- Lights the centre of a humanoid robot's right ear.
- Datum: the LED's axis, which points sideways out of the head; y rearward, z up.
- Opening: one smooth closed curve through skull and ear ring. It runs 0.15 mm outside a curve through (y, z) = (−8, −2), (−1, −17), (8, 0) and (0, 20).
- Skull: 2.5 mm thick and gently curved. The ear ring on it rises 3.5 mm above its surface.
- LED: 3 mm body, 3.8 mm collar 1 mm thick, 5.15 mm high overall; pushed in from inside the head.
- The light should lie a little below the ear ring's face, protected from scuffs, and glow evenly.
- It is fitted from outside and bonded. 20 a year, indoors.

The opening gives the outline, so what remains is depth, level, and the number and seats of the LEDs. I print the window in translucent resin, since its face has to follow the curve of the skull.

The face stands 2 mm above the skull. That puts it 1.5 mm below the ear ring, which takes the scuffs. At the LED's axis the window is 13.3 mm deep, so it passes right through the skull and ends nearly 9 mm inside. The long edge gives the adhesive both ring and skull to hold on to.

The window reaches 20 mm up and 17 mm down from the LED's axis. A single LED in a window 6.5 mm deep has 1.7 mm of resin in front of it, which can't spread the light so far: the middle is a bright spot and the ends stay dim. So five of the brief's LEDs stand in a row, 6 mm apart, with the middle one on the axis. The resin in front of them is 8.5 mm deep at the axis, about 10 mm at the top LED and about 6 mm at the bottom one, where the skull curves inward. Light spreads in translucent resin about as far to each side as the resin is deep. Neighbouring patches therefore overlap, and the outer ones reach the window's ends, 8 mm above and 5 mm below them.

Each LED is pushed from inside into a 3.1 mm socket in the window's flat back. A shallow 4.2 mm recess, 0.5 mm deep, centres the LED's collar, so that it stops at the right depth while the glue sets. The glue is clear epoxy and fills the socket, so that the LED's dome no longer narrows its beam. The back, and the sides inside the head, are painted white with the sockets masked, and throw stray light forward. Between the back and the skull's screw post 9 mm remain, enough to push in an LED whose legs are cut to 3 mm, 8.15 mm in all.

I ask the designer of the head's wiring for five LEDs on this light's lead instead of one. At 20 mA and 3.2 V each, they take 0.32 W instead of 0.064 W.

The model, in CadQuery:

```python
"""Right ear light, in the robot's frame: the middle LED's axis lies at y = 28, z = 1608 and points to -x; x = 0 is the middle of the head."""

import math
import cadquery as cq

HEAD_ROWS = [(1498, -30, 30, -70, 34, 2.6), (1525, -46, 46, -78, 56, 2.3), (1555, -61, 61, -82, 84, 2.2), (1590, -71, 71, -84, 108, 2.2),
             (1625, -76, 76, -84, 119, 2.2), (1652, -76, 76, -81, 119, 2.2)]
EAR_LIGHT = [(20, 1606), (27, 1591), (36, 1608), (28, 1628)]  # side
HEAD_MID = 4


def spread(rows, count):
    """Rows at even steps, on curves that pass through the given ones and never overshoot them."""
    steps = [math.hypot(b[0] - a[0], max(abs(v - u) for u, v in zip(a[1:5], b[1:5]))) for a, b in zip(rows, rows[1:])]
    rates = [[(v - u) / h for u, v in zip(a, b)] for a, b, h in zip(rows, rows[1:], steps)]
    slopes = [rates[0], *([2 * p * q / (p + q) if p * q > 0 else 0 for p, q in zip(a, b)] for a, b in zip(rates, rates[1:])), rates[-1]]
    out = []
    for i in range(count):
        s, k = i * sum(steps) / (count - 1), 0
        while k < len(steps) - 1 and s > steps[k]:
            s, k = s - steps[k], k + 1
        t, h = s / steps[k], steps[k]
        out.append([(1 + 2 * t) * (1 - t) ** 2 * a + t * (1 - t) ** 2 * h * p + t * t * (3 - 2 * t) * b + t * t * (t - 1) * h * q
                    for a, b, p, q in zip(rows[k], rows[k + 1], slopes[k], slopes[k + 1])])
    return out


def dome(row, height, mid):
    """Rows that close the body above its last row."""
    z, x0, x1, y0, y1, n = row
    x = (x0 + x1) / 2
    return [(z + height * math.sqrt(1 - f * f), x + (x0 - x) * f, x + (x1 - x) * f, mid + (y0 - mid) * f, mid + (y1 - mid) * f, n)
            for f in (0.97, 0.9, 0.8, 0.65, 0.5, 0.3, 0.12)]


def point(row, turn, mid):
    z, x0, x1, _, y1, n = row
    c, s = math.cos(turn), math.sin(turn)
    r = (abs(c) ** n + abs(s) ** n) ** (-1 / n)
    return cq.Vector((x0 + x1) / 2 + (x1 - x0) / 2 * r * c, mid + (y1 - mid) * r * s, z)


def section(rows, i, depth, mid):
    """The rear half of section i, depth under the skin."""
    last = len(rows) - 1
    row, before, after = rows[i], rows[max(i - 1, 0)], rows[min(i + 1, last)]
    points = []
    for t in [math.radians(a) for a in range(0, 181, 18)]:
        round_it = point(row, t + 0.02, mid) - point(row, t - 0.02, mid) if 0 < t < 3.14 else cq.Vector(0, math.cos(t), 0)
        normal = round_it.cross(point(after, t, mid) - point(before, t, mid)).normalized()
        points.append(point(row, t, mid) - normal * depth)
    if i == 0:
        points = [cq.Vector(p.x, p.y, row[0] - depth / 2) for p in points]
    elif i == last:
        points = [cq.Vector(p.x, p.y, row[0] - depth) for p in points]
    for k in (0, -1):
        points[k] = cq.Vector(points[k].x, mid - depth / 5, points[k].z)
    ways = [cq.Vector(0, (points[0] - points[1]).Length, 0), cq.Vector(0, -(points[-1] - points[-2]).Length, 0)]
    curve = cq.Edge.makeSpline(points, tangents=ways, parameters=list(range(11)), scale=False)
    return cq.Wire.assembleEdges([curve, cq.Edge.makeLine(points[-1], points[0])])


def head_rear(depth):
    """The rear half of the head, depth under the skin."""
    rows = spread(HEAD_ROWS + dome(HEAD_ROWS[-1], 74, HEAD_MID), 22)
    return cq.Solid.makeLoft([section(rows, i, depth, HEAD_MID) for i in range(len(rows))])


FAR = 200  # beyond any cover
LIGHT_DEPTH, LAMP_SEAT = 13.3, 13.8  # on the middle LED's axis, from the face to the flat back and to the foot of the LED's collar
LAMP_RISES = (-12, -6, 0, 6, 12)  # of the LEDs over the middle one; no further apart than the resin in front of them is deep
LEVEL = -2
LAMP = (28, 1608)


def make_left_ear_light():
    """A diffusing window with a flat back, and the sockets of its LEDs."""
    form = head_rear(LEVEL)
    axis = cq.Edge.makeLine(cq.Vector(0, *LAMP), cq.Vector(FAR, *LAMP))
    skin = max(v.X for v in axis.intersect(form).Vertices())
    sockets = [(0, rise) for rise in LAMP_RISES]
    return (
        cq.Workplane("YZ", origin=(skin - LIGHT_DEPTH, 0, 0))  # the flat back
        .spline(EAR_LIGHT, periodic=True, makeWire=True)
        .extrude(FAR - skin)
        .intersect(cq.Workplane(obj=form))
        .copyWorkplane(cq.Workplane("YZ", origin=(skin - LAMP_SEAT, *LAMP)))
        .pushPoints(sockets)
        .circle(3.1 / 2)
        .cutBlind(5.3)
        .pushPoints(sockets)
        .circle(4.2 / 2)
        .cutBlind(1)
    )


piece = make_left_ear_light()

result = piece.mirror("YZ")
```
